Drive air passes from a cap into an ejector block, and this seal closes the joint round it.
- The cap's air gallery is a slot 45 x 6 mm. Centred on it, the block has a recess 55 x 16 mm with round ends, 1.5 mm deep.
- Three nozzle heads, 9.6 mm across and 19.5 mm apart, lie flush in the recess's floor. The seal must keep them from backing out and leave their 3.5 mm bores open.
- Pressure: 6 bar, with traces of compressor oil.
- Two M5 screws, 61 mm apart, clamp the joint. They stand 4.5 mm to one side of the gallery's centre line, and block and cap must still meet metal to metal.
- 300 a year.

The screws pull off-centre, so a stiff seal would prop the block open on the far side. The seal has to push back as little as it can and still hold 6 bar.

I make it a narrow ring of oil-resistant NBR, 54 x 15 mm outside with a 9 mm wide window, so 3 mm of rubber all round. The sheet is 2 mm thick and the recess 1.5, which squeezes it by a quarter.

Rubber keeps its volume and needs somewhere to go. There is 0.5 mm of room outside the ring and the whole window inside it; the ring fills 56 % of the recess.

The window is 0.6 mm narrower than the nozzle heads. The ring therefore laps each head by 0.3 mm on two sides and holds it down, clear of the bores.

It is cut from sheet without a die of its own.

The part in CadQuery (millimetres):

```python
"""Ejector gasket."""

import cadquery as cq

GASKET_T = 2
CHAINS, CHAIN_PITCH = 3, 19.5
CHAIN_SPAN = CHAIN_PITCH * (CHAINS - 1)
EJECTOR_GASKET_W, EJECTOR_GASKET_WINDOW, EJECTOR_GASKET_PLAY = 16, 9, 0.5  # a narrow ring with room to bulge both ways, so that the block seats flat on the cap

gasket_w = EJECTOR_GASKET_W - 2 * EJECTOR_GASKET_PLAY

gasket = (
    cq.Workplane("XY")
    .slot2D(CHAIN_SPAN + gasket_w, gasket_w)
    .slot2D(CHAIN_SPAN + EJECTOR_GASKET_WINDOW, EJECTOR_GASKET_WINDOW)
    .extrude(GASKET_T)
)

result = gasket
```
